- One of the two runners on which a 1.8 kg camera drone lands, on grass and gravel, sometimes while still drifting forward.
- Datum: the ground line under the runner, midway between its two legs.
- Legs: flat 2.5 mm plates on the runner's outer face, each with two 2.7 mm holes. The lower holes are 83 mm ahead of and behind the datum and 6 mm up. The upper ones are 11 mm higher and 2.6 mm nearer the middle.
- Runner and legs lie in one plane that leans 16° from vertical.
- The aircraft must not tip on a 15° slope; its centre of mass is at most 200 mm up.
- Worst load: a 30 N sideways knock at either end.
- People carry the aircraft by this piece.
- 200 a year.

Tipping fore and aft on 15° takes only 54 mm of runner each way from the middle. The legs already stand wider, so the runner simply carries on past them: flat to 142 mm behind, and to 146 mm ahead. There it turns up on a 36 mm radius and rises 11 mm, so that it slides over grass instead of digging in.

The front end sticks out furthest. A 30 N knock there acts about 80 mm from the plain 8 x 2.5 mm section and gives about 300 MPa. 7075-T6 yields near 480 MPa, while phenolic laminate would snap.

Two lugs, 12 mm wide and 22 mm high, follow the legs' rake and take both screws of each. Their 7 mm root radii spread the bending.

The outline is laser cut from flat sheet. A 0.3 mm chamfer is then milled round both faces, because hands hold it.

The model, in OpenSCAD:

```openscad
// Skid, drawn lying flat: from the datum, x runs to the tail and y up the leaning plane.

$fn = 96;

STRUT_T = 2.5;  // legs and skids
CLEAR = 2.7;
RAKE = 13.5;
SKID_CHAMFER = 0.3;  // round both faces, where a hand carries it
FOOT_U = 83;
FOOT_V = 6;
FOOT_PITCH = 11;
SKID_H = 8;
SKID_TAIL = 146;
SKID_CURVE_U = -146;
SKID_CURVE_R = 36;
SKID_CURVE = 46;
LUG_W = 12;
LUG_TOP = 22;
LUG_ROOT_R = 7;
LUG_TOP_R = 3;
FOOT_HOLES = [for (k = [0, 1]) [-k * FOOT_PITCH * tan(RAKE), k * FOOT_PITCH]];

ARC_STEPS = 48;
eps = 0.1;

slant = tan(RAKE);

// The outline is a chain of arcs, anticlockwise, joined by straight lines.
// Each is [centre, radius, from, to]: the angles are those of the outward
// normal, and a hollow arc has a negative radius.

// centre of an arc of radius r at height v, tangent to side s of the lug
function lug_centre(s, v, r) =
    [FOOT_U + (FOOT_V - v) * slant + s * (LUG_W / 2 - r / cos(RAKE)), v];

root_v = SKID_H + LUG_ROOT_R;
top_v = LUG_TOP - LUG_TOP_R;
lug = [
    [lug_centre(1, root_v, -LUG_ROOT_R), -LUG_ROOT_R, 90, RAKE],
    [lug_centre(1, top_v, LUG_TOP_R), LUG_TOP_R, RAKE, 90],
    [lug_centre(-1, top_v, LUG_TOP_R), LUG_TOP_R, 90, 180 + RAKE],
    [lug_centre(-1, root_v, -LUG_ROOT_R), -LUG_ROOT_R, 180 + RAKE, 90],
];

function mirrored(arcs) = [
    for (i = [len(arcs) - 1 : -1 : 0])
        let (a = arcs[i]) [[-a[0].x, a[0].y], a[1], 180 - a[3], 180 - a[2]]
];

tail = [[[SKID_TAIL - SKID_H / 2, SKID_H / 2], SKID_H / 2, -90, 90]];

curve_centre = [SKID_CURVE_U, SKID_H / 2 + SKID_CURVE_R];
nose_centre = curve_centre - SKID_CURVE_R * [sin(SKID_CURVE), cos(SKID_CURVE)];
nose_step = 180 / (ARC_STEPS + 2);  // the nose shares its end points with the curve
nose = [  // the upturned nose
    [curve_centre, SKID_H / 2 - SKID_CURVE_R, 90, 90 - SKID_CURVE],
    [nose_centre, SKID_H / 2, 90 - SKID_CURVE + nose_step, 270 - SKID_CURVE - nose_step],
    [curve_centre, SKID_H / 2 + SKID_CURVE_R, 270 - SKID_CURVE, 270],
];

arcs = concat(tail, lug, mirrored(lug), nose);  // lugs for the legs

function outline(inset, z) = [
    for (a = arcs, i = [0 : ARC_STEPS])
        let (
            angle = a[2] + (a[3] - a[2]) * i / ARC_STEPS,
            p = a[0] + (a[1] - inset) * [cos(angle), sin(angle)]
        )
        [p.x, p.y, z]
];

// first and last point of the tail, of each lug and of the nose
arc_points = ARC_STEPS + 1;
spans = [for (s = [[0, 1], [1, 5], [5, 9], [9, 12]]) [s[0] * arc_points, s[1] * arc_points - 1]];

// triangles laced across a span, from its open end to its tip
function laced(a, b) = [
    for (i = [0 : floor((b - a) / 2)])
        let (p = a + i, q = b - i)
        for (t = [[p, p + 1, q], [p + 1, q - 1, q]])
            if (t[0] < t[1] && t[1] < t[2]) t
];

// the straight runner is a fan between the ends of the spans
runner_ends = [for (s = spans, e = s) e];
face = concat(
    [for (s = spans, t = laced(s[0], s[1])) t],
    [for (i = [1 : len(runner_ends) - 2]) [runner_ends[0], runner_ends[i], runner_ends[i + 1]]]
);

module chamfered_plate() {
    n = len(arcs) * arc_points;
    polyhedron(
        points = concat(
            outline(SKID_CHAMFER, 0),
            outline(0, SKID_CHAMFER),
            outline(0, STRUT_T - SKID_CHAMFER),
            outline(SKID_CHAMFER, STRUT_T)
        ),
        faces = concat(
            face,
            [for (k = [0 : 2], i = [0 : n - 1])
                let (j = (i + 1) % n, low = k * n, high = low + n)
                for (t = [[low + i, high + i, high + j], [low + i, high + j, low + j]]) t],
            [for (t = face) [3 * n + t[2], 3 * n + t[1], 3 * n + t[0]]]
        ),
        convexity = 6
    );
}

module skid() {
    difference() {
        chamfered_plate();
        for (fore = [-1, 1], h = FOOT_HOLES)
            translate([fore * (FOOT_U + h.x), FOOT_V + h.y, -eps])
                cylinder(d = CLEAR, h = STRUT_T + 2 * eps);
    }
}

skid();
```
